- Lower half of a slide-in drone battery. The user pulls it out by hand with about 3 N on a release; 200,000 a year.
- Datum (mm): middle of the pack's front lower edge; x rearward, z up.
- Guides in the drone: 22.7 apart, floor at z 0. A tail wall has its inner face at x 62.8, is 1.0 thick, and its top edge is at z 0.
- Lid: meets this part at z 7.2; outline 67 x 22.3. Two pegs under it, 1.4 across and 2.0 long, stand at x 63.4, 7.2 to each side of the middle.
- Cell: soft pouch, 44 x 18 x 7.5, front end at x 14.1, underside at z 1.7. Foam pads, 0.7 thick when squeezed, lie at its front end and on top. It must not be pinched.
- Protection board: 11.2 x 20 x 0.8, from x 1.1, underside z 2.8. On it are a plug socket 6.4 wide at the front and a micro-USB socket on the left, centred at x 5.9.
- Falls of 1 m.

A thin ABS tray with 1.0 mm walls, injection moulded, can include its own latch, so no spring is needed.

The latch is a tongue 9 mm wide and 15 mm long, slit free of the floor, 1.4 mm thick at its root and 1.1 at its tip. A 0.6 mm barb drops behind the tail wall. About 3 N on the thumb tab outside lifts it clear, with roughly 1% strain at the root.

The cell rests on two lands beside the tongue, which can therefore move without touching the pouch. A cross wall keeps the cell off the board's solder joints, and ribs at the sides and rear hold it in a fall.

Both sockets' openings are notches from the rim, so the mould opens straight. The plug socket's notch is 6.8 mm wide for a socket of 6.4 mm, and its sill lies 0.2 mm below the socket's underside. In a notch of the socket's own width and level, a socket or notch 0.1 mm off can keep the board from seating. The lower front edge is bevelled, to ride up onto the guides' floor.

The model, in build123d:

```python
"""Battery base, drawn where it lies in the drone: the brief's datum is at (55.5, 0, 26.6)."""

from functools import cache
from math import hypot, radians, tan
from build123d import *

CUT = Mode.SUBTRACT
SIDES = (-1, 1)  # left, right
ALONG_Y = Plane.XZ
WALL = 1.0
STOUT = 1.2
RIB = 1.0
BOSS_D = 3.2
TRAY_Z = 25.6
SHELF_Z = TRAY_Z + WALL
TAIL_X = 119.5
SLIT = 1.0
PACK_X, PACK_Y, PACK_Z, PACK_SPLIT = (55.5, 122.5), 11.15, (SHELF_Z, 37.5), 33.8
LEAD_IN = (1.8, 1.0)
BULKHEAD_X, TAB_SLOT_Z = 67.9, (32.6, 34.2)  # the wall between board and cell, and its slot for the cell's tabs
CELL = (44, 18, 7.5)
PAD_SQUEEZED = 0.7
CELL_X, CELL_Z = BULKHEAD_X + RIB + PAD_SQUEEZED, PACK_Z[1] - RIB - PAD_SQUEEZED - CELL[2]  # on two lands, clear of the latch, with 0.7 to swell each way, but 0.3 over the latch's root
LATCH_X = 107.5
LATCH_W = 9
LATCH_T = (1.4, 1.1)
BARB_H = 0.6
SOCKET = (6, 6.4, 3.6)
BOARD_T = 0.8
PACK_BOARD = (56.6, 67.8, 10, 29.4)


def outline(corners, inset=0.0):
    """The closed line through corners (x, y) or (x, y, radius), moved inward by inset."""
    points = [Vector(c[0], c[1]) for c in corners]
    hand = 1 if sum(a.cross(b).Z for a, b in zip(points, points[1:] + points[:1])) > 0 else -1
    ends, arcs = [], []
    for k, corner in enumerate(corners):
        before, after = (points[k] - points[k - 1]).normalized(), (points[(k + 1) % len(points)] - points[k]).normalized()
        normals = [Vector(-way.Y, way.X) * hand for way in (before, after)]
        point = points[k] + (normals[0] + normals[1]) * (inset / (1 + normals[0].dot(normals[1])))
        convex = 1 if before.cross(after).Z * hand > 0 else -1
        radius = max(corner[2] - inset * convex, 0.2) if len(corner) > 2 else 0
        reach = radius * tan(radians(before.get_angle(after)) / 2)
        ends.append((point - before * reach, point + after * reach))
        arcs.append([Edge.make_tangent_arc(ends[-1][0], before, ends[-1][1])] if radius else [])
    return Wire([edge for k in range(len(ends)) for edge in (Edge.make_line(ends[k - 1][1], ends[k][0]), *arcs[k])])


def prism(corners, start, end, draft=0.0, inset=0.0, plane=Plane.XY):
    """The outline from height start to end over plane; with draft it narrows toward end."""
    first = plane.offset(start) * outline(corners, inset)
    if not draft:
        return Solid.extrude(Face(first), plane.z_dir * (end - start))
    last = plane.offset(end) * outline(corners, inset + abs(end - start) * tan(radians(draft)))
    return Solid.make_loft([first, last], ruled=True)


def profile(corners, y0, y1):
    """A side view (x, z), from y0 to y1."""
    return prism(corners, -y1, -y0, plane=ALONG_Y)


def rectangle(x0, x1, y0, y1, *radius):
    return [(x0, y0, *radius), (x1, y0, *radius), (x1, y1, *radius), (x0, y1, *radius)]


def block(x0, x1, y0, y1, start, end, draft=0.0):
    return prism(rectangle(x0, x1, y0, y1), start, end, draft)


def post(at, d, start, end, draft=0.0, plane=Plane.XY):
    """A round post or hole, d across at start; with draft it narrows toward end."""
    base = Plane(plane.from_local_coords((at[0], at[1], start)), plane.x_dir, plane.z_dir * (1 if end > start else -1))
    height = abs(end - start)
    if not draft:
        return Solid.make_cylinder(d / 2, height, base)
    return Solid.make_cone(d / 2, d / 2 - height * tan(radians(draft)), height, base)


def pair(at):
    return [(at[0], side * at[1]) for side in SIDES]


def sided(corners, side):
    return [(x, side * y, *r) for x, y, *r in corners]


PLUG_Z = PACK_BOARD[3] + BOARD_T
PACK_PLAN = rectangle(*PACK_X, -PACK_Y, PACK_Y, 1.2)
PACK_PEGS = pair((PACK_X[1] - 3.6, 7.2))
USB_X, USB_W = 61.4, 8.0


def pack_ports():
    room = 0.2  # to each side of the plug socket and below it, so that the board always seats
    return [block(PACK_X[0] - 1, PACK_X[0] + 1.5, -SOCKET[1] / 2 - room, SOCKET[1] / 2 + room, PLUG_Z - room, 36, -0.6),
            block(USB_X - USB_W / 2, USB_X + USB_W / 2, -PACK_Y - 1, -PACK_Y + 1.5, PLUG_Z - 0.3, 36, -0.6)]


def latch_notch():
    return block(PACK_X[1] - 2, PACK_X[1] + 1, -LATCH_W / 2 - SLIT, LATCH_W / 2 + SLIT, PACK_Z[0] + RIB, 36, -0.6)


def pack_nose(top, inset):
    """What the lead-in takes off the top or the bottom of the pack's nose, or off the surface inset below it."""
    (length, depth), level, way = LEAD_IN, PACK_Z[top], -1 if top else 1
    shift = inset * hypot(length, depth) / length
    return profile([(PACK_X[0] - length, level + way * (2 * depth + shift)), (PACK_X[0] + 3 * length, level + way * (shift - 2 * depth)), (PACK_X[0] - length, level - way * 3)], -15, 15)


def pack_base_form(inset):
    return prism(PACK_PLAN, PACK_SPLIT, PACK_Z[0] + inset, 0.6, inset) - pack_nose(False, inset)


@cache
def make_battery_base():
    low, floor = PACK_Z[0], PACK_Z[0] + RIB
    catch, w, cell_end = TAIL_X - WALL - 0.3, LATCH_W / 2, CELL_X + CELL[0]
    with BuildPart() as base:
        add(pack_base_form(0))
        add(pack_base_form(RIB), mode=CUT)
        add(pack_ports(), mode=CUT)
        add(block(LATCH_X, PACK_X[1] + 1, -w - SLIT, w + SLIT, low - 1, floor), mode=CUT)
        add(latch_notch(), mode=CUT)
        add(profile([(LATCH_X - 4, low), (catch - 2.2, low), (catch - 0.4, low - BARB_H), (catch, low - BARB_H), (catch, low), (PACK_X[1] - 1.6, low),
                     (PACK_X[1] - 1.5, low - 1.6), (PACK_X[1], low - 1.6), (PACK_X[1], low + LATCH_T[1]), (cell_end + 1, low + LATCH_T[1]),
                     (LATCH_X, low + LATCH_T[0]), (LATCH_X - 2, low + LATCH_T[0]), (LATCH_X - 4, floor)], -w, w))  # latch and thumb tab
        add(block(BULKHEAD_X, BULKHEAD_X + RIB, 0.5 - PACK_Y, PACK_Y - 0.5, TAB_SLOT_Z[0], floor - 0.3, -0.6))
        for side in SIDES:
            for x in (PACK_BOARD[0] + 0.6, PACK_BOARD[1] - 0.8):  # seats of the board
                add(prism(sided(rectangle(x, x + STOUT, PACK_BOARD[2] - 0.9, PACK_Y - 0.5), side), floor - 0.3, PACK_BOARD[3]) - pack_nose(False, RIB / 2))
            # the cell's land, its side ribs and its rear stop
            add(prism(sided(rectangle(CELL_X + 1, cell_end + 0.5, w + SLIT + 0.2, CELL[1] / 2 - 1.5), side), floor - 0.3, CELL_Z))
            for x in (CELL_X + 0.5, cell_end - 6):
                add(prism(sided(rectangle(x, x + RIB, CELL[1] / 2 + 0.3, PACK_Y - 0.5), side), TAB_SLOT_Z[0], floor - 0.3, -0.6))
            add(prism(sided(rectangle(cell_end + 0.05, cell_end + 0.05 + RIB, w + SLIT + 0.15, PACK_Y - 0.5), side), PACK_SPLIT - 0.2, floor - 0.3, -0.6))
        for at in PACK_PEGS:
            add(post(at, BOSS_D - 0.2, PACK_SPLIT, floor - 0.3, -0.6))
            add(post(at, 1.5, PACK_SPLIT, PACK_SPLIT - 2.5), mode=CUT)
    return base.part


result = make_battery_base()
```
